Twenty balls in a rod lock roll between a 26 mm slit sleeve and a 1:5 cone, and need a cage. From a fixed stop face, 25 to 34 mm in diameter, ten 9 mm balls stand at 7 mm and ten 10 mm balls at 17.02 mm, evenly spaced and in line. The cone is 42.6 mm wide at the stop face and 46.6 mm at 20 mm; a 47 mm bore follows. The cage moves 0.5 mm forward to the stop and 1.75 mm back. The cone moves 2.5 mm forward to release and, as the lock wears, up to 3.5 mm back; the balls then sink 0.175 mm toward the axis. A light spring, 38 to 41 mm in diameter, pushes the cage from behind. Two 0.8 mm wire rings on a 40 mm seat keep the balls from falling out; nothing yet stops them falling inward if the sleeve slips out during assembly. The sleeve's 3.5 mm slit must stay between two balls. 1,500 a year.

Twenty pockets and a rib in one piece call for moulding, and acetal slides well on steel. Four slides form the pockets, three balls wide on two sides and two balls wide on the others.

Each pocket is 0.3 mm larger than its ball and ends in a round seat narrower than the ball, so none drops inward if the sleeve slips out. Along the slides' pull, webs of only 0.2 to 0.3 mm would stay between some pockets, so necks open these into each other.

The body is 40 mm across, as the wire rings ask. A 41.5 mm rim and a 46 mm flange back these rings; the flange also seats the spring and still passes the 47 mm bore. The ten-sided bore, 31 mm across flats, clears the sleeve and overlaps the stop face.

A rib 2 mm thick stands in the slit, on a foot that flares to 12 mm, and keeps the slit between two balls.

CAD program (build123d, mm):

```python
"""Ball retainer. Z runs backward from its front end, which stands 0.5 mm behind the stop face when a new lock grips."""

from math import atan, degrees, hypot, radians, tan
from build123d import *

DRAFT = 1
LEAD = 0.5
HOLDER_OD = 26
SHOE_OD = 23.5
TAPER, BALLS, SMALL_BALL, LARGE_BALL = degrees(atan(1 / 10)), 10, 9, 10
RETAINER_AF, RETAINER_OD, RETAINER_RIM_D, RETAINER_FLANGE_D, RETAINER_L = 31, 40, 41.5, 46, 23.5
POCKET_PLAY, POCKET_SINK, POCKET_NECK = 0.3, 0.2, 3.5         # the pockets' seats lie deeper than the balls of a worn lock
RIB_W, RIB_FOOT_W, RIB_CLEAR = 2, 12, 0.4       # its foot begins just clear of the holder
SMALL_ROW = 6.5
LARGE_ROW = SMALL_ROW + (LARGE_BALL - SMALL_BALL) / 2 / tan(radians(TAPER / 2))
BALL_ROWS = [(SMALL_BALL, SMALL_ROW), (LARGE_BALL, LARGE_ROW)]
BALL_WIRE = 0.8
BALL_RING_ZS = (SMALL_ROW - SMALL_BALL / 2, LARGE_ROW + LARGE_BALL / 2)     # the rings lie outside the rows, half a wire over the balls


def chamfered(contour):
    """The contour's plain points, with each corner that has a chamfer cut off."""
    points = []
    for k, (d, z, *size) in enumerate(contour):
        for other in (contour[k - 1], contour[(k + 1) % len(contour)]) if size else ():
            share = size[0] / hypot((other[0] - d) / 2, other[1] - z)
            points.append((d + (other[0] - d) * share, z + (other[1] - z) * share))
        if not size:
            points.append((d, z))
    return points


def half_section(contour, plane=Plane.XY):
    """The closed contour as a sketch, ready to revolve about the plane's normal."""
    with BuildSketch(Plane(plane.origin, plane.x_dir, -plane.y_dir)) as sketch:
        with BuildLine():
            Polyline([(d / 2, z) for d, z in chamfered(contour)], close=True)
        make_face()
    return sketch.sketch


BALL_STEP = 360 / BALLS
SLIT_ANGLE = 2.5 * BALL_STEP
RETAINER_RIM, RETAINER_FLANGE_Z = BALL_RING_ZS[0] - BALL_WIRE / 2, BALL_RING_ZS[1] + BALL_WIRE / 2
RETAINER_OUTSIDE = [(RETAINER_RIM_D, 0, LEAD), (RETAINER_RIM_D, RETAINER_RIM), (RETAINER_OD, RETAINER_RIM), (RETAINER_OD, RETAINER_FLANGE_Z),
                    (RETAINER_FLANGE_D, RETAINER_FLANGE_Z), (RETAINER_FLANGE_D, RETAINER_L)]
RIB_FLANK = [(SHOE_OD / 2, RIB_W / 2), (HOLDER_OD / 2 + RIB_CLEAR, RIB_W / 2), (RETAINER_AF / 2 + 1, RIB_FOOT_W / 2)]


def retainer_bore():
    """A flat under each pair of balls keeps the lips of their seats blunt."""
    with BuildPart() as bore:
        with BuildSketch():
            RegularPolygon(RETAINER_AF / 2, BALLS, major_radius=False, rotation=BALL_STEP / 2)
        extrude(amount=RETAINER_L, taper=DRAFT / 2)
    return bore.part


def retainer_blank():
    """Rim and flange back the ball rings, the flange seats the preload spring, and the rib keeps the holder's slit between two balls."""
    bore = retainer_bore()
    with BuildPart() as blank:
        revolve(half_section([(0, 0), *RETAINER_OUTSIDE, (0, RETAINER_L)]), Axis.Z)
        add(bore, mode=Mode.SUBTRACT)
        with BuildSketch(Plane.XY.offset(RETAINER_L)) as rib:
            Polygon(*[(r, -side) for r, side in RIB_FLANK], *RIB_FLANK[::-1], rotation=SLIT_ANGLE, align=None)
        extrude(-rib.sketch.face(), RETAINER_L, taper=DRAFT / 2)
    return blank.part


def ball_windows(count, play):
    """The pockets that one slide of the mould forms, along +X: count in each row.

    Their round seats end narrower than the balls, which can't drop through; necks take out the webs that would be too thin.
    """
    angles = [(k - (count - 1) / 2) * BALL_STEP for k in range(count)]
    small, large = ([Vector((HOLDER_OD + ball) / 2, 0, row).rotate(Axis.Z, a) - (POCKET_SINK, 0, 0) for a in angles] for ball, row in BALL_ROWS)
    with BuildPart() as windows:
        for ball, seats in ((SMALL_BALL, small), (LARGE_BALL, large)):
            radius = (ball + play) / 2
            for seat in seats:
                with BuildSketch(Plane(seat, (1, 0, 0), (0, -1, 0))) as pocket:
                    with BuildLine():
                        Polyline((0, radius), (ball, radius), (ball, 0), (-radius, 0))
                        RadiusArc((-radius, 0), (0, radius), radius)
                    make_face()
                revolve(pocket.sketch, Axis(seat, (1, 0, 0)))
        with Locations(*[(a + b) / 2 for a, b in zip(small, large)]):
            Box(1.5 * LARGE_BALL, POCKET_NECK, LARGE_ROW - SMALL_ROW)
        if count > 2:
            with Locations(large[1]):
                Box(1.5 * LARGE_BALL, large[2].Y - large[0].Y, POCKET_NECK)
    return windows.part


play = POCKET_PLAY

blank, wide, narrow = retainer_blank(), ball_windows(3, play), ball_windows(2, play)
with BuildPart() as retainer:
    add(blank)
    for windows, start in ((wide, 0), (narrow, 90)):
        with PolarLocations(0, 2, start):
            add(windows, mode=Mode.SUBTRACT)

result = retainer.part
```
